The boom of a cymbal stand is held between a fixed seat and a hinged cap, closed by one wing nut. The cap is wanted here. Measure from the boom's axis, with "up" towards the cap.

- Boom: 12 mm steel rod, knurled. With the nut slack it must slide and turn.
- The seat has an 80 degree vee for the boom, and its face lies 1.5 mm below the axis.
- Hinge: a 4 mm pin parallel to the boom, 18 mm to one side and 1.5 mm up, in lugs 12.8 mm apart.
- Bolt: M8, 15.5 mm to the other side, ending 27.5 mm up. The nut needs 12 mm of thread above a 1.6 mm washer 16 mm across.
- Opening spring round the bolt: 11.4 mm outside, 10 mm fitted, starting 4 mm below the axis.
- The nut pulls with 1,250 N. The boom must then resist 5.5 N m of roll at a friction of 0.15.
- Sweat and damp; bright finish.
- 20,000 a year.

Roll decides the groove. The lever of 33.5 to 18 turns 1,250 N into 2,330 N on the boom. A round groove against a round rod would hold about 4.2 N m. A vee of 80 degrees, like the seat's, wedges the rod on four lines and holds 6.5 N m.

The cap is a zinc die casting, drilled for the hinge pin and chrome plated. Its face stands 1.5 mm above the axis, which leaves 3 mm open to the seat, so the force goes into the boom.

A barrel of 12.3 mm radius runs over the boom and leaves 5.9 mm of zinc above the groove, about 41 mm long. Taking the boom's force as one line, 1,250 N x 15.5 mm gives at most about 80 MPa there, against a yield near 220.

The boss under the washer ends 11 mm up, which leaves the nut nearly 15 mm of thread. The spring sits in a 12.4 mm pocket below it. The knuckle is 12 mm wide, to turn freely between the lugs.

The model, in CadQuery:

```python
"""Boom cap."""

import cadquery as cq
from math import acos, cos, degrees, radians, sin, sqrt, tan

DRAFT = 1.5
CORE_DRAFT = 2
PLAY = 0.2
PLATING = 0.07
BOLT_HOLE = 9
SPRING_FITTED = 10
SPRING_POCKET = 12.4
PIN_D = 4
CAP_PIN = 24
KNUCKLE_R = 4.5
BOOM_D = 12
VEE_FLANK = 40
VEE_DEPTH = 6.4
DISC_R = 22
CAP_GAP, CAP_T, CAP_BOSS, CAP_BOLT_Y, CAP_HINGE_Y, CAP_KNUCKLE_W, LOBE_R = 1.5, 8, 11, 15.5, -18, 12, 10.5
CAP_SPRING_FLOOR = 4
RIM = 3.5
CAP_BARREL_R = 12.3
CAP_POCKET_Y = 11.5
CAP_POCKET_PITCH = 25
CORNER_R = 4


def polar(length, angle):
    return cq.Vector(length * cos(radians(angle)), length * sin(radians(angle)))


def slope(depth, angle):
    return depth * tan(radians(angle))


def cored(plane, at, d, depth, draft=CORE_DRAFT):
    """A drafted round hole, d across at its floor; the plane lies in its mouth and looks in."""
    return cq.Workplane(plane).moveTo(*at).circle(d / 2 + slope(depth, draft)).extrude(depth, taper=draft)


def cap_outline(plane):
    """A disc drawn out to a lobe round the cap's bolt, cut off straight and rounded before the hinge."""
    angle = 90 - degrees(acos((DISC_R - LOBE_R) / CAP_BOLT_Y))
    disc, lobe = polar(DISC_R, angle), cq.Vector(0, CAP_BOLT_Y) + polar(LOBE_R, angle)
    bottom = CAP_HINGE_Y + KNUCKLE_R + 1
    # centre of the corner's rounding, and where it runs into the disc
    corner_y = bottom + CORNER_R
    corner_x = sqrt((DISC_R - CORNER_R) ** 2 - corner_y**2)
    corner = cq.Vector(corner_x, corner_y) * (DISC_R / (DISC_R - CORNER_R))
    return (
        cq.Workplane(plane)
        .moveTo(-corner_x, bottom)
        .lineTo(corner_x, bottom)
        .tangentArcPoint((corner.x, corner.y), relative=False)
        .threePointArc((DISC_R, 0), (disc.x, disc.y))
        .lineTo(lobe.x, lobe.y)
        .threePointArc((0, CAP_BOLT_Y + LOBE_R), (-lobe.x, lobe.y))
        .lineTo(-disc.x, disc.y)
        .threePointArc((-DISC_R, 0), (-corner.x, corner.y))
        .tangentArcPoint((-corner_x, bottom), relative=False)
        .close()
    )


def boom_groove():  # a vee in the seat and one in the cap wedge the knurl against rolling
    widest = (BOOM_D + PLATING) / 2 / cos(radians(VEE_FLANK))
    floor = widest - slope(VEE_DEPTH, VEE_FLANK)
    return (
        cq.Workplane("YZ")
        .polyline([(widest, 0), (floor, VEE_DEPTH), (-floor, VEE_DEPTH), (-widest, 0), (-floor, -VEE_DEPTH), (floor, -VEE_DEPTH)])
        .close()
        .extrude(3 * DISC_R, both=True)
    )


machined = True

face, bolt = cq.Plane.XY((0, 0, CAP_GAP)), (0, CAP_BOLT_Y)

cap = cap_outline(face).extrude(CAP_T, taper=2 * DRAFT).faces(">Z").edges().fillet(2.5)

boss = cq.Workplane(face).moveTo(*bolt).circle(LOBE_R - 1.5).extrude(CAP_BOSS - CAP_GAP, taper=2 * DRAFT)

# a barrel carries the bolt's force over the boom
barrel = (
    cq.Workplane(face)
    .circle(DISC_R - 1)
    .extrude(CAP_BARREL_R, taper=2 * DRAFT)
    .intersect(cq.Workplane("YZ").circle(CAP_BARREL_R).extrude(1.5 * DISC_R, both=True))
)

# knuckle
barrel_end = polar(CAP_BARREL_R - 0.1, 112)
knuckle_end = cq.Vector(CAP_HINGE_Y, CAP_GAP) + polar(KNUCKLE_R, 112)
knuckle = (
    cq.Workplane("YZ")
    .moveTo(CAP_HINGE_Y, CAP_GAP)
    .circle(KNUCKLE_R)
    .extrude(CAP_KNUCKLE_W, both=True)
)
web = (
    cq.Workplane("YZ")
    .polyline([
        (CAP_HINGE_Y, CAP_GAP),
        (-BOOM_D / 2, CAP_GAP),
        (barrel_end.x, barrel_end.y),
        (knuckle_end.x, knuckle_end.y),
    ])
    .close()
    .extrude(CAP_KNUCKLE_W, both=True)
)
knuckle = knuckle.union(web).intersect(
    cq.Workplane(face).rect(CAP_KNUCKLE_W, 3 * DISC_R).extrude(CAP_BARREL_R, both=True, taper=DRAFT)
)

cap = cap.union(boss).union(barrel).union(knuckle)

# cored out
pockets = (
    cq.Workplane(face)
    .pushPoints([(-CAP_POCKET_PITCH / 2, CAP_POCKET_Y), (CAP_POCKET_PITCH / 2, CAP_POCKET_Y)])
    .circle(2.5)
    .extrude(CAP_T - RIM, taper=CORE_DRAFT)
)
cap = (
    cap.cut(pockets)
    .cut(boom_groove())
    .cut(cored(face, bolt, SPRING_POCKET, SPRING_FITTED - CAP_SPRING_FLOOR - CAP_GAP))
    .cut(cored(face, bolt, BOLT_HOLE, CAP_BOSS - CAP_GAP))
)
if machined:
    cap = cap.cut(
        cq.Workplane("YZ")
        .moveTo(CAP_HINGE_Y, CAP_GAP)
        .circle((PIN_D + PLAY) / 2)
        .extrude(CAP_PIN, both=True)
    )

result = cap
```
